Four of these hold the deck of a hospital robot above its base plate, which makes 4,000 a year. The plates are 5 mm thick below and 4 mm above, their facing sides must stand 168 mm apart, and both have clearance holes for M6 in line with the piece; four ground guide rods between the same plates set the same distance, so any difference in length would warp the deck. Each piece sees up to 300 N of push or pull when somebody leans on the robot, in dry air with some mop water, and has 13 mm of free room around its axis.

Length is the one size that counts, so I take bright bar of free-cutting steel and face both ends on the lathe to 168 mm, the same as the guide rods. The outside stays as drawn bar, and zinc plating handles the damp.

A 12 mm diameter leaves 3 mm of wall round an M6 thread and stays well inside the free room. At the threaded ends the section is π/4 x (12² - 6²) = 85 mm², so 300 N give only 3.5 MPa.

Both ends are the same, so it can't be fitted upside down. Each has 14 mm of M6 thread in a deeper drilled hole, with a small lead-in for the screw and a 0.5 mm chamfer outside.

The part in build123d (millimetres):

```python
"""Spacer."""

from build123d import *

HEM_Z = 35
SKIRT_TAB_T = 4
LEAD_IN = 0.5
BASE_T = 5
BASE_Z = HEM_Z + SKIRT_TAB_T
DECK_Z = 212
BASE_TOP = BASE_Z + BASE_T
PILLAR_L = DECK_Z - BASE_TOP
SPACER_D = 12
END_TAP = 14
END_DRILL = 18


def outline(plane, points, corner=0, rounds=()):
    """A polygon. corner rounds all its corners; rounds: (point, radius) for single ones."""
    with BuildSketch(plane) as sketch:
        turning = sum(a[0] * b[1] - a[1] * b[0] for a, b in zip(points, [*points[1:], points[0]]))
        Polygon(*(points if turning > 0 else points[::-1]), align=None)
        if corner:
            fillet(sketch.vertices(), corner)
        for point, radius in rounds:
            fillet(sketch.vertices().sort_by_distance(point)[0], radius)
    return sketch.sketch


def circles(plane, diameter, centres=((0, 0),)):
    with BuildSketch(plane) as sketch:
        with Locations(*centres):
            Circle(diameter / 2)
    return sketch.sketch


def turned(profile):
    """A body of revolution about z from (radius, z) corners."""
    with BuildPart() as part:
        revolve(outline(Plane.XZ, profile), Axis.Z)
    return part.part


diameter = SPACER_D

end = turned([(0, 0), (3.3, 0), (3, 0.3), (3, END_TAP), (2.5, END_TAP), (2.5, END_DRILL), (0, END_DRILL + 1.5)])
with BuildPart() as part:
    extrude(circles(Plane.XY, diameter), PILLAR_L)
    chamfer(part.edges().filter_by(GeomType.CIRCLE), LEAD_IN)
    with Locations(Location(), Location((0, 0, PILLAR_L), (180, 0, 0))):
        add(end, mode=Mode.SUBTRACT)

result = part.part
```
